Warm air from a detector head, driven by a small 2 W fan, leaves through a 25 mm hole in the side of its 3 mm ABS cover, and this part must let it out while drips and wiping cloths stay out. The cover's lower edge is 40 mm below the hole's centre and a 22 mm tube passes 57 mm above it. Make 60 a year; the part sits in plain view and is never taken off.

Liquid runs down, so the air has to leave downward. The part is a closed round cap, 46 mm across and 20 mm high, with two slots of 22 × 4 mm in its underside only. Together they open about 170 mm².

A short spigot of 24.6 mm drops into the cover's hole and centres the cap. It is 3 mm long, flush with the inside of the cover, and the wide rim round it gives a ring about 10 mm broad for the glue. At 46 mm the cap clears both the tube above and the cover's edge below.

A hollow body with a narrower neck can't be pulled from a simple mould. Sintered PA12 makes it in one piece, with 3 mm walls and 2.5 mm round the spigot, and paint lets it wipe clean. The outer edge is chamfered by 2 mm so that cloths don't catch.

The model, in CadQuery:

```python
"""Vent cap. The cover's outside lies on z = 0; z points out of it, and y points down."""

import cadquery as cq

HEAD_WALL = 3
VENT_D = 46
VENT_L = 20
VENT_BORE = 25


def turned(*profile):
    """Revolves (diameter, z) corners about z."""
    return (
        cq.Workplane("XZ")
        .polyline([(d / 2, z) for d, z in profile])
        .close()
        .revolve(360, (0, 0, 0), (0, 1, 0))
    )


def vent_slots(plane, length, count, width=5):
    return plane.rarray(1, 2 * width, 1, count).slot2D(length, width)


spigot = VENT_BORE - 0.4
cap = turned(
    (spigot - 5, -HEAD_WALL), (spigot, -HEAD_WALL), (spigot, 0), (VENT_D, 0), (VENT_D, VENT_L - 2), (VENT_D - 4, VENT_L), (0, VENT_L),
    (0, VENT_L - 3), (VENT_D - 6, VENT_L - 3), (VENT_D - 6, 3), (spigot - 5, 3),
)
# air leaves downward
slot_plane = cq.Workplane("XZ", origin=(0, VENT_D / 2, VENT_L / 2))
cap = cap.cut(vent_slots(slot_plane, 22, 2, 4).extrude(10))

result = cap
```
